Behind a submersible's bow ring lies a deep oval recess with a pane at its bottom. This part is the recess's side wall, which hides the frame.

Measure from the pane's shoulder, forward along the bow's axis. The pane has a step 3 mm high that fits inside the wall; its half axes are 319.5 x 263.5 mm. The bow ring's flat back is 245 mm ahead of the shoulder, and its bore there has half axes of 320.3 x 264.3 mm. A rim plate just behind the ring surrounds the wall with an opening of 323.4 x 267.4 mm. All these ovals are four tangent arcs with common centres: the end arcs' lie 88.2 mm to each side, the side arcs' 104.6 mm above and below.

The sea is on both sides, so it carries only wash. Make six a year.

With water on both sides there is no pressure to hold, so this is a rolled sheet. I use 3 mm 5052, which rolls and welds well and resists sea water.

The inside has half axes of 320 x 264 mm. It runs almost flush into the ring's bore and leaves 0.5 mm round the pane's step, which centres it. The outside then clears the rim plate by 0.4 mm.

Because the oval consists of arcs, the blank needs only two rolling radii: 231.8 mm at the ends and 368.6 mm along top and bottom, measured inside. The blank is a plain laser-cut rectangle, 244 mm wide and about 1.85 m long.

Its ends meet at the top with a 0.5 mm gap for the weld, which is dressed flush. At 245 mm the wall would just fill the space between shoulder and ring, with no end play. The ring must bolt down on the rim plate; a wall cut a few tenths too long would hold it off and press on the pane instead. So the width is 244 mm. The 1 mm of play does no harm, as the pane's step is 3 mm high. Shoulder and ring still trap the wall, and it needs no screws.

The model, in CadQuery:

```python
"""Bore liner. Rolled, with its welded seam at the top."""

import cadquery as cq
from math import atan2, cos, hypot, sin


class BOW:
    a = 358
    b = 302
    floor = 1432
    bore = -38
    liner = 3


class PANE:  # a black glare shield in the bore, with the sea on both sides
    face = 1190
    rebate = 3


def oval(offset):
    """Four tangent arcs about the bow's centre, long axis along x."""
    end, side, corner = oval_arcs()
    r_end, r_side = BOW.a - end + offset, BOW.b + side + offset
    x, y = end + r_end * cos(corner), r_end * sin(corner)
    return (
        cq.Workplane("XY")
        .moveTo(x, -y)
        .threePointArc((end + r_end, 0), (x, y))
        .threePointArc((0, r_side - side), (-x, y))
        .threePointArc((-end - r_end, 0), (-x, -y))
        .threePointArc((0, side - r_side), (x, -y))
        .close()
    )


def oval_arcs():
    """How far the centres of the end arcs and of the side arcs lie from the middle, and the angle at which the arcs meet."""
    share = (BOW.a - BOW.b) * (BOW.a + BOW.b + hypot(BOW.a, BOW.b)) / 2
    return share / BOW.a, share / BOW.b, atan2(BOW.a, BOW.b)


LINER_SEAM = 0.5
LINER_PLAY = 1  # endways, between the pane's shoulder and the bow ring

length = BOW.floor - PANE.face + PANE.rebate - LINER_PLAY

result = (
    oval(BOW.bore + BOW.liner)
    .extrude(length)
    .cut(oval(BOW.bore).extrude(length))
    .cut(cq.Workplane("XY").box(LINER_SEAM, 200, 600).translate((0, BOW.b, 0)))
)
```
